This housing carries a servo motor's brake, rear bearing and encoder; stations run rearwards from its front joint, angles from the side opposite the cables. M4 x 90 tie screws at (±36, ±21.5) reach 82.8 mm forwards, through a 74 mm long frame with a 75 mm bore, into the front flange; the brake, 67 mm across with a 69 mm front plate, a 66 mm pilot and an 18.6 mm wide groove for its leads along the cable side, fills 8 to 41 mm, its M3 threads on a 30 mm radius at 0, 120 and 240°; a 35 x 11 mm bearing slides from 43 mm under 150 N; the encoder base at 56 mm has M3 screws on 28.75 mm at 60, 180 and 300°; the cover at 52 mm has a 74 mm bore and M3 screws at (±22.5, ±36.5). The cable outlet, 39.2 mm from the axis, has M2 screws at 28 and 48.4 mm, heights -4.2 and 13.2, and a 9 mm lead hole at 34.5, height 4.5, and covers the M3 screw of the motor's protective earth at 46, height 4.5; expect 115 °C, water jets, 20,000 a year.

Brake, bearing and both joints must share one axis, so a single A380 die casting holds them all. It is turned from both ends, drilled from the rear, and milled and drilled on the cable side.

A 3.5 mm wall stands 41 mm in. Its front has a recess 66 mm across that centres the brake; its middle is the 35 mm bearing bore, which runs on to the rear and can centre the encoder base as well.

Three cored pockets behind the wall let the brake screws in at 0, 120 and 240°. The 6 mm spokes between them carry the encoder's screws.

Tie screws only 90 mm long can't reach through the whole housing and the frame, 126 mm together, to the flange's threads. Their heads sit on lugs 6 mm thick at the front, reached along open channels in the corners. Both spigots have O-ring grooves, and cast pads behind two of the outlet's M2 holes, where the wall is thin, keep these blind, so water can't follow the threads.

The model, in FreeCAD:

```python
"""Rear housing. z = 0 is its front joint, and z points to the rear.

HOUSING_AT, COVER_AT, WALL_AT, SEAT_FROM, WINDOW_AT, EARTH_AT and the outlets' "at" count from the motor's mounting face,
90 mm ahead of that joint.
"""

import FreeCAD as App
import Part
from FreeCAD import Vector
import math

SIZE = 80
HALF = SIZE / 2
HOLLOW, HOLLOW_R, LOBE_R = 26, 6, 3.5  # the corners are hollowed for the mounting bolts
HOUSING_AT = 90
COVER_AT = 142
HOUSING_L = COVER_AT - HOUSING_AT
STOCK = 0.5  # cast on where a face is machined
DRAFT, CORE_DRAFT = 0.5, 2
LEAD = 0.5  # lead-in chamfers
BLEND = 0.8  # on the castings' edges and in their creases
TIE_X = 36
TIE_Y = 21.5
TIE_HOLE = 4.5
EAR_X = 22.5
EAR_Y = 36.5
EAR_TAP, EAR_DRILL = 7, 8.5
TAP_DRILL = {2: 1.6, 3: 2.5, 4: 3.3, 6: 5}
M3_HOLE = 3.4
REGISTER_D, SPIGOT_L, SPIGOT_PLAY = 74, 4, 0.04
GROOVE_AT = 1
GROOVE_W = 1.5
GROOVE_DEPTH = 0.76
POCKET_R = 34.8
SPOKE_W = 6
LOBE_CORE_X = 21.2
LOBE_CORE_Y = 35.3
LOBE_CORE_D = 5.8
STATOR_D = 75
LUG_T, CHANNEL_X, CHANNEL_Y, CHANNEL_R = 6, 31.9, 17.4, 4
ROOM_D, ROOM_DRAFT, WALL_AT, WALL_T, REAR_HUB_R = 71, 1.4, 131, 3.5, 21.5
RECESS_D, RECESS_DEPTH, SPOKE_ANGLES = 66, 1.5, (60, 180, 300)  # the recess centres the brake
REAR_OD = 35
LOBE_CORE_L, EAR_CORE_X, EAR_CORE_Y, EAR_CORE_D, EAR_CORE_L = 30, 17.6, 35.8, 3.8, 17
SEAT_X, SEAT_FROM, WINDOW_D, WINDOW_AT, EARTH_AT = 39.2, 112, 9, 124.5, 136
EARTH_TAP, EARTH_DRILL, EARTH_PAD_D, EARTH_PAD_X = 7, 8.5, 7, -32.6
OUTLET_SCREW_L, RUN_OUT, PAD_D, PAD_DEPTH, PAD_OVER = 8, 0.65, 5.2, 6, 2.8  # pads keep the outlets' screw holes blind
BRAKE_R = 30
SPACER_ANGLES = (0, 120, 240)
BASE_R = 28.75
GASKET_GAP = 0.8
GROMMET_L = 4
POWER = dict(y=4.5, at=112.5, w=22, l=29, h=12, shoulder=8.8, ridge=12.4, block=(15, 23.4), tab=3.6,
             screws=[(x, y) for x in (-8.7, 8.7) for y in (-5.5, -25.9)],
             cable=6.4, cable_x=0, cable_h=5.8, grommet=8.8, nose=GROMMET_L, stop=1.86)  # this housing's outlet; its screws' x runs up the side, y to the front
SIGNAL = dict(y=0, at=142.5, w=30.6, l=20.4, h=10.8, shoulder=8.8, ridge=21, block=(0, 13.8), tab=2.6,
              screws=[(-13, -16.6), (13, -16.6), (11, -6.5), (-17.8, -4.5)],
              cable=5.4, cable_x=-9.8, cable_h=5, grommet=7.4, nose=0, stop=4.94)  # the encoder cover's outlet, which is not on this part
WELL_FLOOR = 3.6


def polar(r, angle):
    return r * math.cos(math.radians(angle)), r * math.sin(math.radians(angle))


def ring_of(r, angles):
    return [polar(r, a) for a in angles]


def corners(x, y):
    return [(x, y), (-x, y), (-x, -y), (x, -y)]


def slope(angle):
    return math.tan(math.radians(angle))


TIES, EARS, LOBE_CORES = corners(TIE_X, TIE_Y), corners(EAR_X, EAR_Y), corners(LOBE_CORE_X, LOBE_CORE_Y)
SPACERS, BASE_SCREWS = ring_of(BRAKE_R, SPACER_ANGLES), ring_of(BASE_R, SPOKE_ANGLES)


def rounded(points, radii):
    """A closed wire through the points; radii: {point number: fillet radius}."""
    bends = []
    for k, p in enumerate(points):
        if k not in radii:
            bends.append((p, None, p))
            continue
        r = radii[k]
        a = (points[k - 1] - p).normalize()
        b = (points[(k + 1) % len(points)] - p).normalize()
        half = a.getAngle(b) / 2
        reach = r / math.tan(half)
        middle = p + (a + b).normalize() * (r / math.sin(half) - r)
        bends.append((p + a * reach, middle, p + b * reach))
    edges = []
    for k, (start, middle, stop) in enumerate(bends):
        edges.append(Part.LineSegment(bends[k - 1][2], start).toShape())
        if middle is not None:
            edges.append(Part.Arc(start, middle, stop).toShape())
    return Part.Wire(edges)


def turned(points, radii=()):
    """A closed outline of (radius, z) points, revolved; radii: (point number, fillet radius)."""
    outline = rounded([Vector(x, 0, z) for x, z in points], dict(radii))
    return Part.Face(outline).revolve(Vector(0, 0, 0), Vector(0, 0, 1), 360)


def blind_hole(d, depth, full=None, way=1):
    """A drilled hole from z = 0 along way. With full it is tapped that deep, and d is the thread."""
    r = (TAP_DRILL[d] if full else d) / 2
    thread = [(d / 2, full), (r, full)] if full else []
    points = [(0, 0), (d / 2, 0), *thread, (r, depth), (0, depth + r * slope(20))]
    return turned([(x, way * z) for x, z in points])


def drafted(section, root, height, angle):
    """An outline drawn out along z, narrowing by the draft angle; section(z, inset) draws it."""
    return Part.makeLoft([section(root, 0), section(root + height, abs(height) * slope(angle))], True, True)


def side_plane(x, y, z):
    """A seat on the cable side: its z points out of the motor, its y towards the flange."""
    return App.Placement(Vector(-x, y, z), App.Rotation(Vector(0, 1, 0), Vector(0, 0, -1), Vector(-1, 0, 0)))


def body_section(z, inset):
    p, q = HALF - inset, HOLLOW - inset
    points = [(p, q), (q, q), (q, p), (-q, p), (-q, q), (-p, q),
              (-p, -q), (-q, -q), (-q, -p), (q, -p), (q, -q), (p, -q)]
    radii = {k: HOLLOW_R + inset if k % 3 == 1 else LOBE_R - inset for k in range(12)}
    return rounded([Vector(x, y, z) for x, y in points], radii)


def channel(x, y, end):
    """The room for a tie screw behind its lug."""
    shift = (end - LUG_T) * slope(DRAFT)

    def section(z, inset):
        points = [Vector(x + i, y + j, z) for i, j in corners(10 - inset, 10 - inset)]
        return rounded(points, dict.fromkeys(range(4), CHANNEL_R + shift - inset))

    return drafted(section, end, LUG_T - end, DRAFT)


def pocket(mouth, floor, inner):
    """One of the three cored sectors between a bearing hub and the rim; it starts at a spoke at 30 degrees."""
    full_inset = (mouth - floor) * slope(CORE_DRAFT)
    turn = App.Rotation(Vector(0, 0, 1), 30)

    def section(z, inset):
        r, side = 2 + full_inset - inset, SPOKE_W / 2 + inset
        hub, rim = inner + inset, POCKET_R - inset

        def bend(arc_r, reach):
            """The fillet between the spoke's side and an arc about the axis."""
            centre = Vector(math.sqrt(reach ** 2 - (side + r) ** 2), side + r, 0)
            on_arc, on_side = centre * (arc_r / reach), Vector(centre.x, side, 0)
            middle = centre + (on_arc + on_side - centre * 2).normalize() * r
            return [turn.multVec(p) + Vector(0, 0, z) for p in (on_arc, middle, on_side)]

        a, b = bend(hub, hub + r), bend(rim, rim - r)
        c, d = [[Vector(-p.x, p.y, p.z) for p in points] for points in (b, a)]
        curves = [Part.LineSegment(a[2], b[2]),
                  Part.Arc(b[2], b[1], b[0]),
                  Part.Arc(b[0], Vector(0, rim, z), c[0]),
                  Part.Arc(c[0], c[1], c[2]),
                  Part.LineSegment(c[2], d[2]),
                  Part.Arc(d[2], d[1], d[0]),
                  Part.Arc(d[0], Vector(0, hub, z), a[0]),
                  Part.Arc(a[0], a[1], a[2])]
        return Part.Wire([curve.toShape() for curve in curves])

    sector = drafted(section, mouth, floor - mouth, CORE_DRAFT)
    return sector.makeFillet(0.8, [e for e in sector.Edges if e.CenterOfMass.z < floor + 0.1])


def core_pin(d, depth):
    """A round-ended, tapered hole from z = 0, along z or against it."""
    tip = d / 2 - abs(depth) * slope(1)
    return turned([(0, 0), (d / 2, 0), (tip, depth), (0, depth)], [(2, 0.6)])


def spigot(d, root, way):
    """The (radius, z) outline of a spigot with its O-ring groove, from its shoulder to its end."""
    r = (d - SPIGOT_PLAY) / 2
    steps = [(r, 0), (r, GROOVE_AT), (r - GROOVE_DEPTH, GROOVE_AT), (r - GROOVE_DEPTH, GROOVE_AT + GROOVE_W),
             (r, GROOVE_AT + GROOVE_W), (r, SPIGOT_L - LEAD), (r - LEAD, SPIGOT_L)]
    return [(x, root + way * z) for x, z in steps]


def head_height(o, k):
    """From an outlet's seat to the head of one of its screws."""
    return GASKET_GAP + (WELL_FLOOR if o is SIGNAL and k == 2 else o["tab"])


def outlet_screws(o, origin):
    """The y, z and tapped depth of an outlet's screw holes, in a housing whose own origin is at that station."""
    return [(o["y"] + x, o["at"] - y - origin, OUTLET_SCREW_L - head_height(o, k) + RUN_OUT) for k, (x, y) in enumerate(o["screws"])]


def screw_pad(seat, y, root, end):
    """A round rib on the wall behind a screw hole, from a floor to its free end."""
    return core_pin(PAD_D, end - root).translated(Vector(PAD_DEPTH - seat - PAD_D / 2, y, root))


def housing_casting():
    face, nose, end = -STOCK, -SPIGOT_L - STOCK, HOUSING_L + SPIGOT_L + STOCK
    floor = WALL_AT - HOUSING_AT - STOCK
    casting = drafted(body_section, face, HOUSING_L + 2 * STOCK, DRAFT)
    # channels for the tie screws
    shift = (end - LUG_T) * slope(DRAFT)
    casting = casting.cut([channel(x, y, end) for x, y in corners(CHANNEL_X - shift + 10, CHANNEL_Y - shift + 10)])
    # the channels' outer edges, and the rear edges that run between two channels
    casting = casting.makeFillet(BLEND, [
        e for e in casting.Edges if e.Length > HOUSING_L / 2
        and e.BoundBox.ZMin > LUG_T - 1 and abs(e.CenterOfMass.y) < HALF - LOBE_R
        and max(abs(e.CenterOfMass.x) - CHANNEL_X, abs(e.CenterOfMass.y) - CHANNEL_Y) > CHANNEL_R + 1])
    front, rear = STATOR_D / 2 + STOCK, REGISTER_D / 2 + 0.25
    casting = casting.fuse([
        Part.makeCone(front - 0.1, front + 0.1, face - nose, Vector(0, 0, nose)),
        Part.makeCone(rear + 0.05, rear - 0.05, end - HOUSING_L, Vector(0, 0, HOUSING_L))]).removeSplitter()
    room, bore, ledge, recess = ROOM_D / 2, REAR_OD / 2 - STOCK, floor + STOCK - RECESS_DEPTH, RECESS_D / 2 - STOCK
    casting = casting.cut(turned([
        (0, nose), (room, nose), (room - (ledge - nose) * slope(ROOM_DRAFT), ledge), (recess + 0.1, ledge), (recess - 0.1, floor),
        (bore - 0.3, floor), (bore + 0.2, end), (0, end)], [(2, 0.6)]))
    sector = pocket(end, WALL_AT - HOUSING_AT + WALL_T, REAR_HUB_R)
    casting = casting.cut([sector.rotated(Vector(0, 0, 0), Vector(0, 0, 1), a - 30) for a in SPOKE_ANGLES])
    casting = casting.cut([core_pin(LOBE_CORE_D, LOBE_CORE_L).translated(Vector(x, y, face)) for x, y in LOBE_CORES])
    casting = casting.cut([core_pin(EAR_CORE_D, -EAR_CORE_L).translated(Vector(x, y, HOUSING_L + STOCK))
                           for x, y in corners(EAR_CORE_X, EAR_CORE_Y)])
    pads = [screw_pad(SEAT_X, y, floor + WALL_T / 2, z + way * PAD_OVER)
            for (y, z, _), way in zip(outlet_screws(POWER, HOUSING_AT), (-1, 1))]
    pads.append(core_pin(EARTH_PAD_D, EARTH_AT - HOUSING_AT + PAD_OVER - floor - WALL_T / 2)
                .translated(Vector(EARTH_PAD_X, POWER["y"], floor + WALL_T / 2)))
    return casting.fuse(pads).removeSplitter()


def housing_seat():
    """The turned outline of the brake's recess and the rear bearing's bore."""
    wall, bore, end, seat = WALL_AT - HOUSING_AT, REAR_OD / 2, HOUSING_L + SPIGOT_L, RECESS_D / 2
    return [(seat + 0.3, wall - RECESS_DEPTH), (seat, wall - RECESS_DEPTH + 0.3), (seat, wall),
            (bore + 0.3, wall), (bore, wall + 0.3), (bore, end - LEAD), (bore + LEAD, end)]


wall, end = WALL_AT - HOUSING_AT, HOUSING_L + SPIGOT_L
housing = housing_casting()
housing = housing.common(turned([(SIZE, 0), *spigot(STATOR_D, 0, -1), (RECESS_D / 2 + 0.3, -SPIGOT_L), *housing_seat(),
                                 *spigot(REGISTER_D, HOUSING_L, 1)[::-1], (SIZE, HOUSING_L)])).removeSplitter()
housing = housing.cut([Part.makeCylinder(TIE_HOLE / 2, LUG_T, Vector(x, y, 0)) for x, y in TIES])
housing = housing.cut([blind_hole(3, EAR_DRILL, EAR_TAP, -1).translated(Vector(x, y, HOUSING_L)) for x, y in EARS])
housing = housing.cut([blind_hole(3, EAR_DRILL, EAR_TAP, -1).translated(Vector(x, y, end)) for x, y in BASE_SCREWS])
# the brake is screwed on from the pockets behind the wall
housing = housing.cut([Part.makeCylinder(M3_HOLE / 2, WALL_T, Vector(x, y, wall)) for x, y in SPACERS])
# the power outlet's seat
housing = housing.cut(Part.makeBox(1, SIZE, HOUSING_L, Vector(-SEAT_X - 1, -HALF, SEAT_FROM - HOUSING_AT)))
housing = housing.cut(Part.makeCylinder(WINDOW_D / 2, 8, Vector(-SEAT_X, POWER["y"], WINDOW_AT - HOUSING_AT), Vector(1, 0, 0)))
for y, z, depth in outlet_screws(POWER, HOUSING_AT):
    housing = housing.cut(blind_hole(2, depth + RUN_OUT, depth, -1).transformed(side_plane(SEAT_X, y, z).toMatrix()))
housing = housing.cut(blind_hole(3, EARTH_DRILL, EARTH_TAP, -1)
                      .transformed(side_plane(SEAT_X, POWER["y"], EARTH_AT - HOUSING_AT).toMatrix()))

result = housing.removeSplitter()
Part.show(result)
```
